A machine table is carried by this body, which straddles a rail 15 mm wide and high and rides on balls. Heights are from the bed, widths from the rail's centreline.

- Table face at 28 mm; table shoulder 17 mm out, reaching 5 mm down. Four M4 screws on a 26 mm square enter up to 5 mm.
- Loaded 3 mm balls 7.4 mm out at heights 9.7 and 14.7 mm, bearing at 45° away from the rail and from mid-height between the rows.
- End caps, 39.4 mm apart, return the balls 13.04 mm out at heights 7.65 and 16.75 mm.
- Each cap has M2 screws 11.5 mm out, entering 3.4 mm, and 2 mm spigots 14.8 mm out, 1.5 mm long, all at height 12.2 mm.
- Room for a retainer 14.4 mm wide up to height 17.1 mm, and for bottom seals 10.8 mm out up to 5.8 mm.
- Clear a bed shoulder 3.5 mm high.
- 17 kN static, whether down, in lift or sideways.
- 50,000 a year.

Ball tracks must be hard while the threads stay tough, which suits 20MnCr5, case hardened with the threads kept soft. A U-shaped forging supplies the throat, and milling, drilling, broaching and grinding finish it.

At 17 kN, down or in lift, the 45° contacts push each leg outward with 8.5 kN. The roof is 10.3 mm thick at its flutes, and this spreading alone stresses it to about 100 MPa under load down and 190 MPa in lift, when the lower rows push farther below it. Sideways, one leg takes all 17 kN, and bending stresses its root to about 160 MPa.

Grooves have a radius of 1.545 mm and open by 0.025 mm over their last 4 mm, so balls take load gradually. Return bores are 3.4 mm, giving 0.4 mm of freedom. Grooves and bores start with 3.7 mm lead-ins, so small offsets at the caps do not form a step.

Only functional faces stand proud: flutes 0.5 mm deep divide the top into three lands, and the side strips, reaching 6 mm down, stand 0.3 mm out from the flanks. That limits grinding. The underside is 4.3 mm above the bed.

The part in build123d (millimetres):

```python
"""Block."""

from math import cos, radians, sin, sqrt
from build123d import *

BREAK = 0.5  # chamfer on the block's ends
BALL_D = 3
BALL_Y, ROWS_Z, ROW_PITCH = 7.4, 12.2, 5  # centres of the loaded balls
GROOVE_R = 0.515 * BALL_D  # the balls touch both grooves; their grade sets the preload
GROOVE_SHIFT = (GROOVE_R - BALL_D / 2) / sqrt(2)  # puts the contacts at 45 degrees
EASE, EASE_L = 0.025, 4  # the block's grooves open toward their ends by a ball's squeeze at the rated load
RETURN_D = 3.4
MOUTH_D = 3.7  # lead-in where grooves, bores and turns meet
TURN_R, TURN_TILT = 3, 20  # the loops lean apart to pass the end screws
BLOCK_L, BLOCK_W, BLOCK_TOP, BLOCK_BOTTOM = 39.4, 34, 28, 4.3
DATUM_H, FLANK_RELIEF, BLOCK_CHAMFER, ROOT_R = 6, 0.3, 0.8, 0.5
FLUTE_Y, FLUTE_W, FLUTE_DEEP = 6, 6, 0.5  # between the three top lands
MOUNT_PITCH, MOUNT_D, MOUNT_DEEP, MOUNT_CHAMFER = 26, 4, 5.5, 0.25
MOUNT_DRILL_D, MOUNT_DRILL_DEEP = 3.3, 7
THROAT_W, THROAT_TOP = 15.4, 17.2
STEP_Y, STEP_TOP = 10.8, 5.9  # step for the bottom seals
SCREW_Y = 11.5
SCREW_D = 2
SCREW_DEEP = 4.5
SCREW_DRILL_D = 1.6
SCREW_DRILL_DEEP = 5.5
SPIGOT_Y = 14.8
SPIGOT_HOLE_D, SPIGOT_HOLE_DEEP = 2.1, 2
SIDES = (1, -1)
ROWS = [(side, row) for side in SIDES for row in SIDES]
RETURN_Y = BALL_Y + 2 * TURN_R * cos(radians(TURN_TILT))
RETURN_RISE = ROW_PITCH / 2 + 2 * TURN_R * sin(radians(TURN_TILT))


def four(y, rise):
    """A place in the section for each of the four loops."""
    return [(side * y, ROWS_Z + row * rise) for side, row in ROWS]


def pair(y, z):
    return [(side * y, z) for side in SIDES]


BLOCK_GROOVES = four(BALL_Y - GROOVE_SHIFT, ROW_PITCH / 2 - GROOVE_SHIFT)
RETURNS = four(RETURN_Y, RETURN_RISE)
CROWNING = [(GROOVE_R + EASE, BLOCK_L / 2), (GROOVE_R, BLOCK_L / 2 - EASE_L)]  # radius and X
UP, DOWN = (Align.CENTER, Align.CENTER, Align.MIN), (Align.CENTER, Align.CENTER, Align.MAX)


def symmetric(*half):
    """The corners of an outline, from those of its +Y half, bottom to top."""
    return [*half, *[(-y, z) for y, z in reversed(half)]]


def block_section():
    with BuildSketch() as section:
        Polygon(*symmetric((BLOCK_W / 2, BLOCK_BOTTOM), (BLOCK_W / 2, BLOCK_TOP)), align=None)
        with Locations(pair(BLOCK_W - FLANK_RELIEF, 0)):  # the flanks stand back from the datum strips
            RectangleRounded(BLOCK_W, 2 * (BLOCK_TOP - DATUM_H), ROOT_R, mode=Mode.SUBTRACT)
        corners = section.vertices().group_by(Axis.Y)
        chamfer(corners[0] + corners[-1], BLOCK_CHAMFER)
        with Locations(pair(FLUTE_Y, BLOCK_TOP + FLUTE_DEEP)):
            RectangleRounded(FLUTE_W, 4 * FLUTE_DEEP, ROOT_R, mode=Mode.SUBTRACT)
        RectangleRounded(THROAT_W, 2 * THROAT_TOP, ROOT_R, mode=Mode.SUBTRACT)
        RectangleRounded(2 * STEP_Y, 2 * STEP_TOP, ROOT_R, mode=Mode.SUBTRACT)
        with Locations(RETURNS):
            Circle(RETURN_D / 2, mode=Mode.SUBTRACT)
    return section.sketch


def raceway():
    """One of the block's ball grooves, along X, crowned at both ends."""
    with BuildPart() as race:
        with BuildSketch():
            Polygon(*symmetric((BLOCK_L / 2, 0), *[(x, r) for r, x in CROWNING]), align=None)
        revolve(axis=Axis.X)
    return race.part


with BuildPart() as block:
    with Locations((0, 0, BLOCK_BOTTOM)):
        Box(BLOCK_L, BLOCK_W, BLOCK_TOP - BLOCK_BOTTOM, align=UP)
    chamfer(block.edges().filter_by(Axis.Z) + block.edges().filter_by(Axis.Y).group_by(Axis.Z)[-1], BREAK)
    with BuildSketch(Plane.YZ):
        add(block_section())
    extrude(amount=BLOCK_L / 2, both=True, mode=Mode.INTERSECT)
    with Locations([(0, *at) for at in BLOCK_GROOVES]):
        add(raceway(), mode=Mode.SUBTRACT)
    with Locations((0, 0, BLOCK_TOP)), GridLocations(MOUNT_PITCH, MOUNT_PITCH, 2, 2):
        CounterSinkHole(MOUNT_D / 2, MOUNT_D / 2 + MOUNT_CHAMFER, MOUNT_DEEP, 90)
        Hole(MOUNT_DRILL_D / 2, MOUNT_DRILL_DEEP)
    for end in (Plane.YZ, Plane.YZ.rotated((0, 0, 180))):
        with Locations(end.offset(BLOCK_L / 2)):
            with Locations(pair(SCREW_Y, ROWS_Z)):
                CounterBoreHole(SCREW_DRILL_D / 2, SCREW_D / 2, SCREW_DEEP, SCREW_DRILL_DEEP)
            with Locations(pair(SPIGOT_Y, ROWS_Z)):
                Hole(SPIGOT_HOLE_D / 2, SPIGOT_HOLE_DEEP)
            with Locations(BLOCK_GROOVES + RETURNS):
                Cone(0, MOUTH_D / 2, MOUTH_D / 2, align=DOWN, mode=Mode.SUBTRACT)

result = block.part
```
